Background: the wiping unit at the tail of a cleaning robot rises and falls on four equal links, and must also roll 2 degrees each way to lie to the floor.

What the link has to do:
- hold its two pivots 110 mm apart;
- take a spherical bearing at each end, 10 × 19 × 9 mm, whose outer ring is 6 mm wide;
- lie with its near face 1.4 mm off the plates that carry the pivots, on shoulders 10 mm long;
- bear 1.6 kN along its length when the unit catches and the drives push at their peak;
- stand up to dirty water and detergent.

We need 1200 a year.

The spherical bearings allow the roll, so the link itself can be a flat bar loaded only along its length. It is laser cut from 8 mm aluminium 6061-T6. That thickness covers the 6 mm bearing ring and ends 9.4 mm from the plate, inside the 10 mm shoulder.

The weakest section is through an eye. A 28 mm eye round a 19 mm bore leaves 4.5 mm each side, or 9 × 8 = 72 mm², and 1600 N gives 22 MPa. The bar between the eyes is 22 mm wide. It could be narrower for strength.

A laser edge is too rough to hold a pressed ring, so both eyes are drilled and reamed. The edges are tumbled, and the link is anodised with the bores masked to keep their fit.

The model, in FreeCAD:

```python
"""Squeegee link."""

import math

import FreeCAD as App
import Part
from FreeCAD import Vector

LINK = 110
LINK_T = 8
LINK_WIDE = 22
LINK_PLAY = 0.4
BUSH_FLANGE = 1
BALL = dict(d=19, link=28)


def link(eye_d, hole):
    z = BUSH_FLANGE + LINK_PLAY
    r = eye_d / 2
    y = LINK_WIDE / 2
    x = math.sqrt(r**2 - y**2)  # where the bar's sides meet the eyes

    a = Vector(x, -y, z)
    b = Vector(LINK - x, -y, z)
    c = Vector(LINK - x, y, z)
    d = Vector(x, y, z)
    outline = Part.Wire([
        Part.LineSegment(a, b).toShape(),
        Part.Arc(b, Vector(LINK + r, 0, z), c).toShape(),
        Part.LineSegment(c, d).toShape(),
        Part.Arc(d, Vector(-r, 0, z), a).toShape(),
    ])
    part = Part.Face(outline).extrude(Vector(0, 0, LINK_T))

    for cx in (0, LINK):
        part = part.cut(Part.makeCylinder(hole / 2, LINK_T, Vector(cx, 0, z)))
    return part


def make_squeegee_link():
    return link(BALL["link"], BALL["d"])


result = make_squeegee_link()
Part.show(result)
```
